We need the shaft for a flywheel that throws balls. Measure along the axis from the flywheel's middle plane, plus toward the motor.

Two bearing blocks sit at -88.4 and +88.4 mm. Their inner rings reach 4 mm further out and grip by set screws. The flywheel's hub grips the shaft from +15 to +43 mm, with two M5 set screws at a right angle at +37. A flexible coupling covers +104 to +134 mm, with one M4 set screw for this shaft at +111. The motor's own shaft reaches back to +120. All bores on our side are 9.55 mm, and everything slides on from the ends.

Each shot loads the flywheel with 100 N across the shaft. The motor gives at most 0.7 N m, at up to 2,750 rpm. Two a year.

Ground C45 bar of 9.525 mm (3/8 in) slides into the 9.55 mm bores as bought, so nothing needs turning to size. The bar is cut to 212 mm, from -94 to +118. That leaves it 1.6 mm proud of the first bearing ring, and 2 mm short of the motor's shaft inside the coupling.

The worst bending is where the hub begins. Half the load, 50 N, acts 103 mm from the far bearing. That makes 5.2 N m, and over 84.8 mm³ it is 61 MPa, modest for C45. The torque adds about 4 MPa of shear.

Two flats, 1 mm deep and 9 mm long, are milled at +37 and +111 mm. One screw of the hub and the coupling's screw seat on them, so they can't slip round, and any burr they raise stays below the diameter. Both ends have a 0.5 mm chamfer to lead the parts on.

The part in CadQuery (millimetres):

```python
"""Upper shaft. It lies along z from its free end at z = 0, with the motor toward +z; the flywheel's middle plane is at z = 94."""

import cadquery as cq

TUBE = 12.7
LEAD_IN = 0.5
FLAT = 1
SHAFT_D = 9.525
SHAFT_FLAT_L = 9
SHAFT_TAIL = 6
HUB_BOSS_L = 12
HUB_FLANGE_T = 6
HUB_SCREW = HUB_FLANGE_T + HUB_BOSS_L / 2  # two set screws, from the face that the wheel bears on
FLY_W = 50
STAND_Y = 62
WASHER_T = 1  # a washer between the frames that carry the lower and the upper flywheel
CRADLE_Y = STAND_Y + WASHER_T + 2 * TUBE
FLEX_Y = 119
FLEX_SCREW = 8

FLY_SHAFT_END = round(CRADLE_Y + SHAFT_TAIL)
SHAFT_L = FLY_SHAFT_END + FLEX_Y - 1
SHAFT_FLATS = (FLY_SHAFT_END + FLY_W / 2 + HUB_SCREW, FLY_SHAFT_END + FLEX_Y - FLEX_SCREW)
SHAFT_FLAT = SHAFT_D / 2 - FLAT

result = cq.Workplane("XY").circle(SHAFT_D / 2).extrude(SHAFT_L).edges("%CIRCLE").chamfer(LEAD_IN)
for z in SHAFT_FLATS:
    result = result.cut(
        cq.Workplane("XY", origin=(SHAFT_FLAT, 0, z)).box(
            SHAFT_D - SHAFT_FLAT, 2 * SHAFT_D, SHAFT_FLAT_L, centered=(False, True, True)
        )
    )
```
